A walking robot's front frame is a cross web with a 15 mm wide spine ahead of it, and one of these plates ties them together above and another below. From the web's rear face (x = 0, y = 0 on the spine) there are M4 threads in the web at x = 4, y = -40, 16 and 34, and in the spine at x = 26, 63 and 115; a computer stands on the upper plate with M3 threads at x = 16 and 80, y = ±24, and a cover's M3 screw passes at x = 99, y = 0. When one front foot catches a fall, each plate carries about 1.4 kN sideways from spine to web; covers leave ±50 mm of width up to x = 65, narrowing to ±18 at x = 125, and at the plates' heights the 5 mm behind the web are free. Four plates a year.

The load lies in the plate's own plane, where even thin sheet is stiff if it is wide. I cut it from 2 mm 5052-H32 by laser, 92 mm wide at the web and tapering forward with the covers to 16 mm at its front end. If the 1.4 kN acts at the middle spine screw, 59 mm ahead of the web's screws, it bends the plate with 83 N m. Across the three holes there, that gives under 40 MPa, against a yield of 193.

The plate runs on 3 mm behind the web, to x = -3, for the sake of the web's holes. The same 83 N m loads the screw at y = -40 with 1.2 kN fore and aft. If the plate ended flush with the web's rear face, only 1.75 mm of sheet would lie behind that screw's hole, and once the screws slip, that tears at about 1 kN. The 4.75 mm that lie there hold about 2.6 kN, and 2 of the 5 mm behind the web stay free.

Both plates are the same blank. The computer's holes and the cover's hole are in the lower one too, though only the upper carries the computer; this saves a second part number and a chance to mix them up. The web's screws aren't symmetrical, so the lower plate goes on the same way up as the upper one. Corners are rounded to 3 mm, and nothing is bent or threaded.

The part in CadQuery (millimetres):

```python
"""Front plate. One above and one below the front spine. x counts from the robot's middle: the web's rear face is at x = 227."""

import cadquery as cq

TORSO_X = 188
CLEAR = {2: 2.4, 2.5: 2.9, 3: 3.4, 4: 4.5, 5: 5.5}
TORSO_SPLINE_D = 60
TORSO_HOUSING_D = TORSO_SPLINE_D + 14
SHEET = 2
WEB = 8
PLATE_OVERHANG = 3  # behind the web, so that its screws don't tear out of the plate's rear edge
YOKE_X = TORSO_X + TORSO_HOUSING_D / 2 + 2
YOKE_SCREWS = [-40, 16, 34]
FRONT_PLATE_SCREWS, FRONT_SHELL_SCREWS = [253, 290, 342], [326, 419]
PC_X = 275
PC_SCREW = (32, 24)


def mirrored(half):
    """A whole outline from its half on the side of +y."""
    return [(x, -y) for x, y in half] + half[::-1]


YOKE_POINTS = [(YOKE_X + WEB / 2, y) for y in YOKE_SCREWS]
PC_POINTS = [(PC_X + u * PC_SCREW[0], v * PC_SCREW[1]) for u in (-1, 1) for v in (-1, 1)]

plate = (
    cq.Workplane("XY")
    .polyline(mirrored([(YOKE_X - PLATE_OVERHANG, 46), (285, 46), (PC_X + PC_SCREW[0] + 8, 30), (FRONT_PLATE_SCREWS[-1] + 7, 8)]))
    .close()
    .extrude(SHEET)
    .edges("|Z")
    .fillet(3)
    .faces(">Z")
    .workplane(origin=(0, 0, 0))
    .pushPoints(YOKE_POINTS + [(x, 0) for x in FRONT_PLATE_SCREWS])
    .hole(CLEAR[4])
    .pushPoints(PC_POINTS + [(FRONT_SHELL_SCREWS[0], 0)])
    .hole(CLEAR[3])
)

result = plate
```
